- 1,200,000 a year: six on each lunch box, clamping its lid. Worked by one finger, 30 N at most, 1,500 times.
- Datum: the hinge axis; "in" is toward the box, heights from the axis, in mm.
- Hinge: two springy posts 3 wide, inner faces 34.6 apart, with 3.3 round seats. Each seat opens downward through a 2.0 gap, past a rigid hook on its inner side.
- Pads above the axis: underside at 2.1, centred 15.5 either side of the middle.
- Box flange: edge 3.6 out, underside at 3.0. Box wall: 3.4 in.
- Stop rib, 24 long: inner face 0.45 out, heights 1.2 to 3.0. The latch must open past 90 degrees.
- Lid rim: top at 19, from 3.6 out to 11.9 in. Groove 25.6 long and 1.6 deep, from 6.2 to 10.0 in.
- The seal pushes up 5 N per latch; a pressed lid sinks 0.3.

The leg must spring 1,500 times, so the latch is moulded in PP, 2.5 mm thick. It is an L: an upright leg outside the flange and a top leg over the rim. If the upright leg alone gave the bead's full 1.5 mm, it would turn 0.12 rad over 14 mm, a strain of 1.1%.

The bead's outer face stands at 57 degrees, but at only about 37 degrees to the swing, so a pull lifts it out without locking. The catch is 0.9 mm deep from the hinge, and 0.6 mm with the lid pressed down.

The 3 mm stubs have a 0.4 mm flat toward the hook. Upright, they pass the 2.0 mm gap with 0.6 mm of snap, otherwise with 1.0 mm. The ears meet the pads before the stubs take any upward load.

A tail between the ears meets the stop rib at 106 degrees. A bevel under the tip takes a thumbnail. The mould parts through the stubs' axis and needs one slide.

The model, in FreeCAD:

```python
"""Latch. Built about its hinge axis, x; y points into the box."""

from math import radians, sqrt, tan

import FreeCAD as App
import Part
from FreeCAD import Vector

ROOT = 0.5
HINGE_INSET = 3.6
HINGE_Z = 48.5
STUB_D = 3
STUB_LENGTH = 4.5
STUB_FLAT = 0.4
TAIL_REACH, TAIL_DROP, TAIL_ROOT, TAIL_TIP = 2.6, 0.3, 2.8, 0.8
FRAME_TOP = 67.5
LATCH_WIDTH, LATCH_WALL, LATCH_GAP, LATCH_REACH = 34, 2.5, 0.4, 15.5
LATCH_BEND, LATCH_CORNER, LATCH_EDGE = 2.5, 3, 0.8
EAR_WIDTH, EAR_RADIUS, EAR_TOP = 3, 2, 2.7
NAIL_DEPTH, NAIL_HEIGHT = 2.2, 1.4  # bevel under the tip, for a thumbnail
BEAD_INSET, BEAD_HEIGHT, BEAD_WIDTH, BEAD_LENGTH = 10, 1.5, 3, 24  # the catch
BEAD_BACK, BEAD_LEAD = 57, 45  # slopes of its faces; the back stands at 37 degrees to the latch's swing


def lean(height, angle):
    return height * tan(radians(angle))


def rib(length, *corners):
    """A straight bar along x, centred on x = 0, from the corners (y, z) or (y, z, radius) of its section."""
    points = [Vector(-length / 2, corner[0], corner[1]) for corner in corners]
    solid = Part.Face(Part.makePolygon(points + points[:1])).extrude(Vector(length, 0, 0))
    for y, z, radius in (corner for corner in corners if len(corner) == 3):
        point = Vector(0, y, z)
        edge = min(solid.Edges, key=lambda e: e.CenterOfMass.distanceToPoint(point))
        solid = solid.makeFillet(radius, [edge])
    return solid


def bead():
    """The catch, drawn with y from the box flange's edge and z from the table; it is moved to the hinge axis below."""
    front, back, depth = BEAD_INSET, BEAD_INSET + BEAD_WIDTH, BEAD_HEIGHT
    return rib(BEAD_LENGTH, (front, FRAME_TOP), (front + lean(depth, 90 - BEAD_BACK), FRAME_TOP - depth, ROOT),
               (back - lean(depth, 90 - BEAD_LEAD), FRAME_TOP - depth, ROOT), (back, FRAME_TOP))


inner, under = -HINGE_INSET - LATCH_GAP, FRAME_TOP - HINGE_Z
outer, top, tip = inner - LATCH_WALL, under + LATCH_WALL, LATCH_REACH - HINGE_INSET

latch = rib(LATCH_WIDTH, (outer, -EAR_RADIUS), (outer, top, LATCH_BEND + LATCH_WALL), (tip, top), (tip, under),
            (inner, under, LATCH_BEND), (inner, -EAR_RADIUS))
corner_edges = [e for e in latch.Edges if e.BoundBox.YMin > tip - 0.01 and e.BoundBox.XLength < 0.01]
latch = latch.makeFillet(LATCH_CORNER, corner_edges)
outer_edges = [e for e in latch.Edges if e.BoundBox.YMax < outer + 0.01 and e.BoundBox.ZMin < 0]
latch = latch.makeFillet(LATCH_EDGE, outer_edges)  # runs on round the top leg

bevel = rib(LATCH_WIDTH, (tip - NAIL_DEPTH, under), (tip, under), (tip, under + NAIL_HEIGHT))
latch = latch.cut(bevel)

# tail, between the ears
tail = rib(LATCH_WIDTH - 2 * EAR_WIDTH,
           (inner - 1, -EAR_RADIUS), (inner - 1, EAR_RADIUS), (inner, EAR_RADIUS), (inner, TAIL_ROOT - EAR_RADIUS, 1),
           (TAIL_REACH, -TAIL_DROP, 0.3), (TAIL_REACH - 0.2, -TAIL_DROP - TAIL_TIP, 0.3), (1, -EAR_RADIUS, 1))

ear_x = LATCH_WIDTH / 2 - EAR_WIDTH
ear_back = Part.makePolygon([
    Vector(ear_x, 0, EAR_RADIUS),
    Vector(ear_x, -1.5, EAR_RADIUS),
    Vector(ear_x, inner, EAR_TOP),
    Vector(ear_x, inner, -EAR_RADIUS),
    Vector(ear_x, 0, -EAR_RADIUS),
])
ear_nose = Part.Arc(Vector(ear_x, 0, -EAR_RADIUS), Vector(ear_x, EAR_RADIUS, 0), Vector(ear_x, 0, EAR_RADIUS))
ear = Part.Face(Part.Wire(ear_back.Edges + [ear_nose.toShape()])).extrude(Vector(EAR_WIDTH, 0, 0))

stub_x = LATCH_WIDTH / 2
flat_y = STUB_D / 2 - STUB_FLAT
flat_z = sqrt((STUB_D / 2) ** 2 - flat_y ** 2)
stub_round = Part.Arc(Vector(stub_x, flat_y, flat_z), Vector(stub_x, -STUB_D / 2, 0), Vector(stub_x, flat_y, -flat_z))
# its flat passes the hook only while the latch stands upright
stub_flat = Part.LineSegment(Vector(stub_x, flat_y, -flat_z), Vector(stub_x, flat_y, flat_z))
stub = Part.Face(Part.Wire([stub_round.toShape(), stub_flat.toShape()])).extrude(Vector(STUB_LENGTH, 0, 0))
stub = stub.makeChamfer(0.3, [e for e in stub.Edges if e.BoundBox.XMin > stub_x + STUB_LENGTH - 0.01])

parts = [tail]
for part in (ear, stub):
    parts += [part, part.mirror(Vector(0, 0, 0), Vector(1, 0, 0))]

parts.append(bead().translated(Vector(0, -HINGE_INSET, -HINGE_Z)))

result = latch.multiFuse(parts).removeSplitter()
Part.show(result)
```
